Each lifting handle of a battery case is held by two M8 screws through a 2 mm steel panel. Design the reinforcement that goes under the panel at one screw.

Dimensions are from the screw's axis. The case's side flange has its inner face 14 mm outboard, and the panel's flat ends 12 mm outboard, where the bend begins. Along the edge there are 44 mm to the nearest lip, and inboard 16 mm to the nearest insulator. The M8 nut is a self-clinching one for a 10.5 mm hole, pressed in from below; the panel has the same hole.

One handle may take the whole 1,320 N, so 660 N a screw. The pull acts 9 mm outboard of the screws, and the handle's foot bears 15 mm inboard of them: 660 × 24 / 15 = 1,060 N on each screw. Four per case, 4,000 a year.

The screw pulls the panel up with 1,060 N and the handle's foot presses it down with 400 N, so 660 N goes into the side flange, whose middle is 15 mm away. This bends the panel most at the screw, by 660 × 15 = 9,900 N mm at most. The nut, 13 mm across, spreads it at 45° over 13 + 2 × 15 = 43 mm, of which the hole takes 10.5 mm. The 2 mm panel alone would see 9,900 / (32.5 × 2² / 6) = 457 MPa, more than the 235 MPa of S235.

So a flat plate of 4 mm S235 lies under it, 24 × 64 mm. By itself it sees 9,900 / (32.5 × 4² / 6) = 114 MPa at the screw. Beyond its outboard edge the 2 mm panel goes on alone, but even at the flange's middle the handle's pull is only 15 − 9 = 6 mm away: 660 × 6 / (43 × 2² / 6) = 138 MPa at most.

- The long side runs along the flange, and its 64 mm have room for the 43 mm over which the pull spreads.
- The 24 mm width puts the outer edge 12 mm from the screw, exactly where the panel's flat ends. The plate lies flat, and its weld is right beside the flange.
- The central 10.5 mm hole takes the clinch nut. A pin through this hole and the panel's locates the plate for welding.

It is laser cut, the hole is reamed for the nut, and it is coated together with the case.

The model, in build123d:

```python
"""Handle doubler. Lies under the panel, and leads a handle screw's pull into the side flange."""

from build123d import *

SLAB_CORNER = 2  # the plate's corner radius
CLINCH_HOLE = {3: 4.2, 4: 5.4, 5: 6.4, 8: 10.5}
HANDLE_T = 4
DOUBLER = (24, 64, HANDLE_T)


def slab(long, wide, thick, corner=SLAB_CORNER):
    with BuildPart() as part:
        with BuildSketch():
            RectangleRounded(long, wide, corner)
        extrude(amount=thick)
    return part.part


with BuildPart() as doubler:
    add(slab(*DOUBLER))
    Hole(CLINCH_HOLE[8] / 2)

result = doubler.part
```
